Needed: 120 a year, two for each towing handle.

The handle of a wheeled machine tilts on a pin between two of these parts, which stand upright on a steel base.

Datum: the pin's axis.

- Pin: 12 mm diameter, 60 mm long, held fast in both parts. The handle turns on it.
- Base surface: 28 mm below the pin, free from 50 mm behind it to 42 mm ahead.
- Handle: box section 46 mm wide. Upright, it reaches from 24 mm behind the pin to 12 mm ahead. It tilts forward by 50°.
- The parts stand 47 mm apart and keep the upright handle from leaning sideways.
- Load: when someone leans on the lowered handle, the pin lifts with 6 kN, shared by both parts.
- Indoor use, knocks from shoes and pallets.

The load is a pull in the plane of the part, so a flat plate does the work. I cut it by laser from 8 mm S235, which welds to the base along its 80 mm foot.

Each plate takes 3 kN from the pin. The 60 mm pin reaches 6.5 mm into each plate, and on 12 × 6.5 mm that is 38 MPa. The 12 mm hole is reamed in a jig, because the pin is pressed in and both plates must line up.

The plate reaches 44 mm behind the pin and 36 mm ahead, so it covers the full depth of the upright handle. It rises 82 mm above the pin, and its inner face guides the handle's flank over that height. Both upper corners are rounded by 3 mm. The rear edge slants in toward the top with a 10 mm radius at the bend.

The model, in build123d:

```python
"""Tiller cheek, drawn lying flat: x points ahead, y up, and the pin's axis is at x = 250, y = 400."""

from functools import cache
from build123d import *

UNDER = (Align.CENTER, Align.CENTER, Align.MAX)
CUT = Mode.SUBTRACT
TILLER_BASE = (72, -36, 292, 322, 372)
TILLER_PIN = (250, 400)
TILLER_CHEEK = 8


def outline(points, on=Plane.XY):
    """A face from corners (x, y) or (x, y, radius)."""
    with BuildSketch() as sketch:
        Polygon(*[p[:2] for p in points], align=None)
        for p in points:
            if len(p) > 2 and p[2]:
                fillet(sketch.vertices().sort_by_distance(p[:2])[0], p[2])
    face = sketch.sketch.face()
    return on * (face if face.normal_at().Z > 0 else -face)


def prism(points, on, length, taper=0, both=False, mode=Mode.ADD):
    extrude(outline(points, on), length, taper=taper, both=both, mode=mode)


def bore(places, d, depth, above=0):
    """Flat-bottomed holes from each place into the work, cleared for some way above it."""
    with Locations(*[at * Pos(0, 0, above) for at in places]):
        Cylinder(d / 2, depth + above, align=UNDER, mode=CUT)


def plate(points, thick, z=0, mode=Mode.ADD):
    prism(points, Plane.XY.offset(z), thick, mode=mode)


@cache
def make_tiller_cheek():
    y, z = TILLER_PIN
    with BuildPart() as cheek:
        plate([(y - 44, TILLER_BASE[4]), (y + 36, TILLER_BASE[4]), (y + 36, 482, 3), (y - 28, 482, 3), (y - 44, 440, 10)], TILLER_CHEEK)
        bore([Pos(y, z, TILLER_CHEEK)], 12, TILLER_CHEEK)
    return cheek.part


result = make_tiller_cheek()
```
